End wall of a small floating pipe crawler's hull. The same wall serves front and rear, and carries an axle. Datum: x from the centreline, z from the ground.

- Closes the hull between side edges at x ±56, the floor's top at z 32.2 and a top frame at z 117.1. These neighbours are aluminium 5052, the floor and sides 1.21 mm thick. The joints must be watertight.
- Axle centre at x 0, z 52.5: a 13 mm spigot passes through and centres the axle. Four M3 screws at ±8.5 in x and z from it.
- A seal carrier with a 32 mm flange sits on the inside round that centre.
- Outer cover: M3 screws at (±47, 108.5) and (±44, 70).
- Cable glands M8 at (±43, 92).
- Recovery by tether puts up to 200 N and about 12 N m, upward or sideways, into the axle's seat.
- Low mass; wet and dirty service.
- 300 a year.

The wall has to weld to 5052 sheet, so it is 5052 as well, laser-cut from plate with the 13 mm pilot hole reamed.

The axle's moment decides the thickness. Roughly, half of 12 N m crosses the 47 mm left beside the pilot hole in a 60 mm wide strip. At 3.42 mm that asks 6,000 / (47 x 3.42² / 6) = 65 MPa. At 1.8 mm it would ask 236 MPa, above the alloy's yield of 193 in temper H32. Welding anneals the metal near the floor, where the yield is typically about 90. The pad's 65 MPa stays below that too, but by a factor of only 1.4.

So only a pad round the axle keeps 3.42 mm. It has a 30 mm radius above the axle and runs straight down to the floor, so the load reaches the weld over a 60 mm width. The rest of the inner face is milled to 1.8 mm to save mass, and a 0.8 mm fillet softens the step. The outer face stays flat for axle, cover and glands. Screw holes are 3.4 mm and gland holes 8.2 mm.

The part in build123d (millimetres):

```python
"""Bulkhead. Front and rear wall; it carries an axle, a cover and two glands. The pad on its inner face spreads the bending from axle and towing eye, and runs down into the floor's weld.
The wall is drawn lying flat: X is the brief's x, Y is its z (height above the ground), and Z runs from the outer face at 0 into the hull."""

from collections import namedtuple
from build123d import *

Z = Vector(0, 0, 1)
SIDES = (1, -1)  # left, right
PITCH = {2: 0.4, 2.5: 0.45, 3: 0.5, 4: 0.7, 5: 0.8}
CLEAR = {2: 2.4, 2.5: 2.9, 3: 3.4, 4: 4.5, 5: 5.5}
HULL_T = 1.21
FLANGE_T = 1.9
TYRE_D = 105
AXLE_Z = TYRE_D / 2
PILOT_D = 13
CARRIER_BOLT = 8.5
KEEL_Z, BULKHEAD_W, BULKHEAD_T = 31, 112, 1.8
AXLE_PAD_T, AXLE_PAD_R, AXLE_PAD_FILLET = 3.42, 30, 0.8  # round its axle a bulkhead keeps the whole gauge of its plate
FLOOR_Z = KEEL_Z + HULL_T
SEAM_Z = 119
WALL_TOP = SEAM_Z - FLANGE_T
COVER_SCREWS, GLAND_AT = [(47, 108.5), (44, 70)], (43, 92)  # x and z on both bulkheads
Drilled = namedtuple("Drilled", "at along d depth kind blind pitch", defaults=("drill", False, None))  # kind: drill, ream or tap


def square(half):
    return [(s * half, e * half) for e in (-1, 1) for s in SIDES]


BULKHEAD_HOLES = [Drilled((0, AXLE_Z, AXLE_PAD_T), -Z, PILOT_D, AXLE_PAD_T, "ream")]


def drill(holes):
    """Threads stand at their major diameter; under a blind one the tapping drill goes three pitches further."""
    cuts = [(hole.d, hole.depth, hole) for hole in holes] + [(hole.d - PITCH[hole.d], hole.depth + 3 * PITCH[hole.d], hole) for hole in holes if hole.blind]
    if cuts:
        add([Solid.make_cylinder(d / 2, depth, Plane(hole.at, z_dir=hole.along)) for d, depth, hole in cuts], mode=Mode.SUBTRACT)


def outline(points, radius=0):
    """A polygon; a third number rounds that corner."""
    turning = sum(a[0] * b[1] - a[1] * b[0] for a, b in zip(points, [*points[1:], points[0]]))
    with BuildSketch() as shape:
        Polygon(*[p[:2] for p in points[::1 if turning > 0 else -1]], align=None)
        for p in points:
            if r := (p[2] if len(p) > 2 else radius):
                fillet(shape.vertices().sort_by_distance((*p[:2], 0))[0], r)
    return shape.sketch


def oblong(xs, ys, radius=0):
    return outline([(xs[0], ys[0]), (xs[1], ys[0]), (xs[1], ys[1]), (xs[0], ys[1])], radius)


def both(half):
    return (-half, half)


def slab(plane, sketch, thickness, mode=Mode.ADD):
    extrude(plane * sketch, thickness, dir=plane.z_dir, mode=mode)


def pierce(d, points, along, depth):
    drill([Drilled(at, along, d, depth) for at in points])


with BuildPart() as wall:
    with BuildSketch():
        with BuildLine():
            arch = CenterArc((0, AXLE_Z), AXLE_PAD_R, 0, 180)
            Polyline(arch @ 1, (-AXLE_PAD_R, FLOOR_Z), (AXLE_PAD_R, FLOOR_Z), arch @ 0)
        make_face()
    extrude(amount=AXLE_PAD_T, dir=Z)
    slab(Plane.XY, oblong(both(BULKHEAD_W / 2), (FLOOR_Z, WALL_TOP)), BULKHEAD_T)
    inner_face = wall.faces().filter_by(Axis.Z).sort_by(Axis.Z)[1]
    fillet([e for e in inner_face.edges() if abs(e.center().X) < AXLE_PAD_R + 0.01 and e.center().Y < WALL_TOP - 0.01], AXLE_PAD_FILLET)
    pierce(CLEAR[3], [(x, AXLE_Z + z) for x, z in square(CARRIER_BOLT)] + [(s * x, z) for x, z in COVER_SCREWS for s in SIDES], Z, AXLE_PAD_T)
    pierce(8.2, [(s * GLAND_AT[0], GLAND_AT[1]) for s in SIDES], Z, BULKHEAD_T)
    drill(BULKHEAD_HOLES)

result = wall.part
```
